Each arm of our spray drone folds at a forked hinge. Please design the hand-turned lock that makes the open joint rigid; 2,000 a year.

Distances run outward along the arm from the hinge pin. The fixed stub has a stub trapezoidal thread, 50.4 × 3 mm, from -20 to -7, then a 48.4 mm pilot up to its end face at 27. Behind the thread lies a 48 mm run-out groove, from -24.5 to -20. The fork's slot, 22.2 mm wide, is open on one side from -31 outward. The arm's flange, also 48.4 mm, meets that face. At 32 it falls away in a 45° cone to a 43.5 mm barrel. An O-ring in the barrel at 39 stands 44.4 mm across. A stop ring sits at 114.

To fold, the lock slides out against the stop and must leave everything below 35 free. The rotor lifts with 260 N at 475. The pin should carry none of it. Hands are gloved, and grit and spray get in.

One ring can do all of it: thread at one end, an inner cone at the other. Turning it pulls the cone against the flange from all round and shuts the two faces, so the pin is relieved while the sleeve is tight. Whether a gloved hand gets it tight enough for 260 N has to be tested.

The bore is 48.6 mm over the 48.4 mm pilots. The lip is 43.7 mm, which nips the O-ring by 0.35 mm a side; that brakes the sleeve and keeps grit out at the outer end. The thread end is not sealed: the fork's slot lies open there for 10 mm, from -31 to the sleeve's edge at -21. Grit and spray still reach the thread and the pin, and the cone and the two faces lie bare while the arm is folded. All of them must be rinsed clean before the sleeve is tightened, as grit on the cone or the faces keeps the joint from shutting. At 72 mm long, it leaves everything below 42 free when it is back against the stop.

The thinnest ring is the thread's run-out groove, 50.8 mm inside and 53.8 mm at the bottom of the flutes. At 260 × 0.484 = 126 N m it sees about 40 MPa, even if it carries all the bending, so 6061 is enough.

It is sawn from fluted tube, whose 40 flutes give a glove its grip, then bored and threaded. Anodising covers the thread too, against wear. The outer end is stepped down to 50 mm.

CAD program (CadQuery, mm):

```python
"""Lock sleeve. It slides over the fork and screws onto the stub; its cone then draws the arm's flange onto the stub's end face, which relieves the pin while the sleeve is tight."""

import math
import cadquery as cq

LOCK_D = 50.4
LOCK_PITCH, LOCK_DEPTH, LOCK_TIP, LOCK_ANGLE, LOCK_PLAY, LOCK_START, LOCK_DRAWN = 3, 0.9, 1.3, 30, 0.2, -22, 0.05  # a stub trapezoidal thread
PILOT_D = 48.4
FLANGE_Z = 32
SLEEVE_D, SLEEVE_ENDS, SLEEVE_BORE, SLEEVE_LIP = 55, (-21, 51), 48.6, 43.7
SLEEVE_RELIEF, SLEEVE_RELIEF_D, SLEEVE_START = (-9, -4.5), 50.8, LOCK_START - LOCK_PITCH / 2 + LOCK_DRAWN
SLEEVE_STEP_D, SLEEVE_STEP, FLUTES, FLUTE_DEPTH = 50, 6, 40, 0.6


def sin(degrees):
    return math.sin(math.radians(degrees))


def cos(degrees):
    return math.cos(math.radians(degrees))


def tan(degrees):
    return math.tan(math.radians(degrees))


def half_section(points):
    """A turned outline of (radius, z) points, to be revolved about z."""
    return cq.Workplane("XZ").polyline(points).close()


def lock_groove(floor, mouth, start, turns):
    """The groove of the lock's thread, turn by turn, from the radius of its floor to that of its mouth."""
    tip, wide = LOCK_TIP / 2, LOCK_TIP / 2 + abs(mouth - floor) * tan(LOCK_ANGLE / 2)
    helix = cq.Workplane(obj=cq.Wire.makeHelix(LOCK_PITCH, LOCK_PITCH, floor))
    turn = half_section([(mouth, -wide), (floor, -tip), (floor, tip), (mouth, wide)]).sweep(helix, isFrenet=True)
    return [turn.translate((0, 0, start + k * LOCK_PITCH)) for k in range(turns)]


SLEEVE_SECTION = [((SLEEVE_D / 2 - deep) * cos((k + at) * 360 / FLUTES), (SLEEVE_D / 2 - deep) * sin((k + at) * 360 / FLUTES))
                  for k in range(FLUTES) for at, deep in ((0, 0), (0.45, 0), (0.725, FLUTE_DEPTH))]

z0, z1 = SLEEVE_ENDS
part = cq.Workplane("XY").workplane(offset=z0).polyline(SLEEVE_SECTION).close().extrude(z1 - z0)

bore, lip, relief, (t0, t1), cone = SLEEVE_BORE / 2, SLEEVE_LIP / 2, SLEEVE_RELIEF_D / 2, SLEEVE_RELIEF, FLANGE_Z + PILOT_D / 2
floor = (LOCK_D + LOCK_PLAY) / 2
crest = floor - LOCK_DEPTH
part = part.cut(
    half_section([(0, z0), (crest + 1.1, z0), (crest, z0 + 1.1), (crest, t0), (relief, t0), (relief, t1), (bore, t1),
                  (bore, cone - bore), (lip, cone - lip), (lip, z1), (0, z1)])
    .revolve(360, (0, 0), (0, 1))
)
for turn in lock_groove(floor, crest - 0.1, SLEEVE_START, 6):
    part = part.cut(turn)
part = part.cut(
    half_section([(SLEEVE_STEP_D / 2 - 0.5, z1), (SLEEVE_STEP_D / 2, z1 - 0.5), (SLEEVE_STEP_D / 2, z1 - SLEEVE_STEP + 2),
                  (SLEEVE_D / 2 + 1, z1 - SLEEVE_STEP - 1), (SLEEVE_D / 2 + 1, z1)])
    .revolve(360, (0, 0), (0, 1))
)

result = part
```
